An FPV camera hangs between two of these at the nose of a quadcopter, one on each side.

Requirements, from the axis of the post that carries the part:
- The post is a brass hexagon, 4.7 mm across flats, 25 mm long, between two plates that must end up bearing on it. Its flats may stand at any angle.
- The camera is 19 mm wide; its mid-plane lies 13 mm to the side of the post axis. It slides in from the front, past the post.
- An M2 screw enters the camera's side 9 mm behind the post axis, at half the post's height. The camera tilts about it by hand, 0 to 40°, and must then stay put.
- Hard landings and motor vibration; the camera should survive both.
- The part is pushed on by hand.
- Both sides of the camera need one: 4,000 a year.

To spare the camera in a hard landing I make the cheek soft: TPU, injection moulded.

An 8.2 mm round sleeve slips over the hexagon. Its corners measure 5.43 mm, so a 5.2 mm land at each end grips them at any angle, while a 5.5 mm relief between the lands keeps pushing-on easy. The sleeve is 25.2 mm tall; the plates squeeze it by 0.2 mm and then meet the brass.

The camera face is a plane 3.5 mm from the post axis, half of 19 mm from the mid-plane. It cuts the sleeve too, so the camera can slide past. That leaves only 0.6 mm of wall at the bore's ends, the weak spot. Behind the sleeve a 3 mm blade carries the 2.2 mm screw hole.

The shape mirrors about half its height, so one mould serves both sides: the second cheek is turned upside down. Draft of 0.75° runs both ways from that parting plane, and a slide forms the face and the hole.

The part in build123d (millimetres):

```python
"""Camera cheek. Stands on the axis of the post at x > 0. Turned upside down, it fits the other post."""

from build123d import *

POST_H = 25
M2_HOLE = 2.2
FRONT_POST = (13, -66.5)
GRIP_D, GRIP_L = 5.2, 2.5  # a land at each end grips the post's corners, which are 5.43 across
RELIEF_D = 5.5  # clear of the corners between the lands, so that fingers can push it on
SLEEVE_LEAD_IN = 0.3
SLEEVE_H = POST_H + 0.2  # the plates squeeze the sleeves and then bear on the standoffs
DRAFT = 0.75  # degrees
CAMERA_W = 19  # micro FPV camera, one M2 screw at each side
CHEEK_SLEEVE_D = 8.2
CHEEK_T, CHEEK_L, CHEEK_R = 3, 15.5, 1
CAMERA_PIVOT = 9  # behind the post: tilted up 40 degrees, the lens lies in a notch in the upper plate's front edge
CHEEK_FACE = CAMERA_W / 2 - FRONT_POST[0]  # from the post's axis


def post_bores(points):
    """Round bores for the standoffs: from each end a lead-in, a gripping land and a ramp to the relief."""
    land_end = SLEEVE_LEAD_IN + GRIP_L
    lower = [(GRIP_D / 2 + SLEEVE_LEAD_IN, 0), (GRIP_D / 2, SLEEVE_LEAD_IN), (GRIP_D / 2, land_end), (RELIEF_D / 2, land_end + SLEEVE_LEAD_IN)]
    with BuildPart() as bore:
        with BuildSketch(Plane.XZ):
            Polygon((0, 0), *lower, *[(r, SLEEVE_H - z) for r, z in reversed(lower)], (0, SLEEVE_H), align=None)
        revolve(axis=Axis.Z)
    with BuildPart() as bores:
        with Locations(*points):
            add(bore.part)
    return bores.part


middle = Plane.XY.offset(SLEEVE_H / 2)
with BuildPart() as cheek:
    with BuildSketch(middle) as plan:
        with Locations((CHEEK_FACE + CHEEK_T, 0)):
            Rectangle(2 * CHEEK_T, CHEEK_L, align=(Align.MAX, Align.MIN))
        fillet(plan.vertices().group_by(Axis.Y)[-1], CHEEK_R)
        Circle(CHEEK_SLEEVE_D / 2)
    extrude(amount=SLEEVE_H / 2, taper=DRAFT)
    mirror(about=middle)
    split(bisect_by=Plane.YZ.offset(CHEEK_FACE))  # the camera slides in from the front, past the sleeve
    add(post_bores([(0, 0)]), mode=Mode.SUBTRACT)
    with Locations(Plane.YZ * Pos(CAMERA_PIVOT, SLEEVE_H / 2)):
        Hole(M2_HOLE / 2)

result = cheek.part
```
